We need a part that fixes a rubber foot to the cast base of a vibratory feeder, four per machine and 1,200 a year.

Take the base's seat for it as zero. The seat is the floor of a 28 mm round recess, and carries the machine's weight: 105 N per foot. Above it a 9 mm hole passes through 13 mm of iron. On top go a 2 mm spring washer and an M8 nut, 6.8 mm high. There is free height up to 40 mm over the seat.

The foot's rubber is 24 mm across, with its upper end 3 mm below the seat. It is bonded to your part as it cures, and must be backed over its whole face. The machine vibrates at about 130 Hz, indoors and dry.

Rubber below and a nut above call for a disc with a threaded shank. I turn both from one bar of free-cutting steel, so there is no weld between them. Strength is no issue: the weight rests on the disc, and 105 N on 389 mm² is 0.3 MPa.

The disc is 24 mm across, to back all the rubber, and fills the 3 mm between rubber and seat. It has 2 mm of play all round in the recess.

The shank is 25 mm long. Iron, washer and nut take 13 + 2 + 6.8 = 21.8 mm, so 3.2 mm stands out. The thread covers the upper 15 mm and starts 3 mm inside the hole, so the nut always pulls down before it runs out of thread.

At the shank's root is a 0.4 mm radius. It reaches 4.4 mm from the axis, so a centred stud just clears the 4.5 mm radius of the hole. The stud is blackened, with its bonding face bare and primed.

The model, in CadQuery:

```python
"""Foot stud. The disc's upper face, which carries the base, lies on z = 0."""

import cadquery as cq

RUBBER_D = 24
STUD_DISC_T, STUD_ROOT_R = 3, 0.4
STUD_L = 25
STUD_TIP = 0.8

result = (
    cq.Workplane("XY")
    .circle(RUBBER_D / 2)
    .extrude(-STUD_DISC_T)
    .faces(">Z")
    .workplane()
    .circle(8 / 2)
    .extrude(STUD_L)
    .edges(">Z")
    .chamfer(STUD_TIP)
    .edges(cq.selectors.BoxSelector((-5, -5, -1), (5, 5, 1), boundingbox=True))
    .fillet(STUD_ROOT_R)
)
```
